This piece limits how far a painting robot's lower arm can swing. It is fixed in the aluminium arm, 113 mm from the shoulder axis and parallel to it. Take the arm's side face as zero.

Inwards, a cast boss, 50 mm across at the face, has a blind hole 72 mm deep, bored to whatever diameter you choose. Outwards, lugs on the turret strike between 4 and 33 mm. A polyurethane sleeve, 30 mm long and up to 41 mm across, will be bonded over the part that stands out, and its bore will suit yours.

A full-speed runaway puts up to 60 kN through the sleeve. The piece must not yield, and must stay tight when the arm warms to 60 °C. Yearly need: 300.

With the sleeve covering 30 mm, contact is centred about 17 mm from the face. So 60 kN bends the root with 1,020 N m. A 25 mm round sees 665 MPa, which tempered 42CrMo4 bar of this size bears at about 750 MPa. At 22 mm the stress would be 976 MPa and the pin would yield.

A plain cylinder does the job, turned from tempered bar and then ground. It is 98 mm long: 68 mm in the arm and 30 mm outside. Stopping short of the hole's floor leaves room for the air that pressing shuts in.

Aluminium grows faster than steel, and over 40 °C the hole gains about 0.01 mm on the pin. I grind the pin to 25.04 mm for a 25 mm hole, so most of the grip remains when warm. Small chamfers at both ends lead it into the hole and the sleeve.

The model, in CadQuery:

```python
"""Shoulder stop."""

import cadquery as cq

PRESS = 0.04
# a pin whose tip, in a bonded pad, meets a cast lug half a degree past each end of the range
pin, deep, length = 25, 68, 30
edge = 0.3  # a lead-in on each square edge that stands out

result = (
    cq.Workplane("XY", origin=(0, 0, -deep))
    .circle((pin + PRESS) / 2)
    .extrude(deep + length)
    .faces("<Z or >Z")
    .edges()
    .chamfer(edge)
)
```
